Customers push a standard cable plug onto a solenoid coil; this piece is one of its two live terminals. Heights are from the plug's seat, sideways distances from the blade's centre line.

- Above the seat: a 6.3 x 0.8 mm blade to EN 175301-803 form A, 11.5 mm high.
- Below the seat it is buried in moulded epoxy and must not pull out with the plug.
- The winding's wire end is wrapped and soldered on it, below the seat. A plastic support there, 8 to 12 mm to one side and 6.4 to 12 mm down, can be slotted to suit.
- 230 V, 0.5 A at most.
- 200,000 a year.

One flat L does both jobs without a bend. It is blanked from C260 brass strip, which conducts well and is stiff enough to plug. Strip of 0.76 mm is the nearest to the standard's 0.8. A 4 µm coat of tin helps the solder and the contact.

The upright is 6.3 mm wide and 22.2 mm long: 11.5 mm shows above the seat and 10.7 mm stays in the resin. Its tip narrows by 0.6 mm a side over the last millimetre, to find the plug's contact.

The foot is a tang 3 mm high that reaches 12 mm from the centre line, to the far side of the support. Between support and upright, 4.8 mm stays free for wrapping the wire. With 7.7 mm of resin above it, the tang also anchors the blade when the plug is pulled.

CAD program (build123d, mm):

```python
"""Power blade, flat on z = 0 with its tip toward +y. Its lower edge is y = 0, the plug's seat y = 10.7."""

from build123d import *

SEAT_X = 16.5
SEAT_Z = 31.5
BLADE_W, BLADE_T, BLADE_PITCH, BLADE_H = 6.3, 0.76, 18, 11.5  # EN 175301-803 form A, from the strip nearest to its 0.8
PLATE_T = 2.66
BOBBIN_X = SEAT_X - BLADE_PITCH / 2 - BLADE_T / 2
LEAD_FLANGE = 1.4
WINDING_X = BOBBIN_X + LEAD_FLANGE
LUG_L = LEAD_FLANGE + PLATE_T
LUG_Z = 19.5
TANG_Z, TANG_H = LUG_Z + 1.3, 3
BLADE_L, TANG_L = SEAT_Z + BLADE_H - TANG_Z, SEAT_X - WINDING_X + LUG_L
BLADE_OUTLINE = [(BLADE_W / 2, 0), (BLADE_W / 2, BLADE_L - 1), (BLADE_W / 2 - 0.6, BLADE_L), (0.6 - BLADE_W / 2, BLADE_L), (-BLADE_W / 2, BLADE_L - 1), (-BLADE_W / 2, 0)]
POWER_OUTLINE = [*BLADE_OUTLINE[:-1], (-BLADE_W / 2, TANG_H), (-TANG_L, TANG_H), (-TANG_L, 0)]
outline = POWER_OUTLINE

with BuildPart() as blade:
    with BuildSketch():
        Polygon(*outline, align=None)
    extrude(amount=BLADE_T)

result = blade.part
```
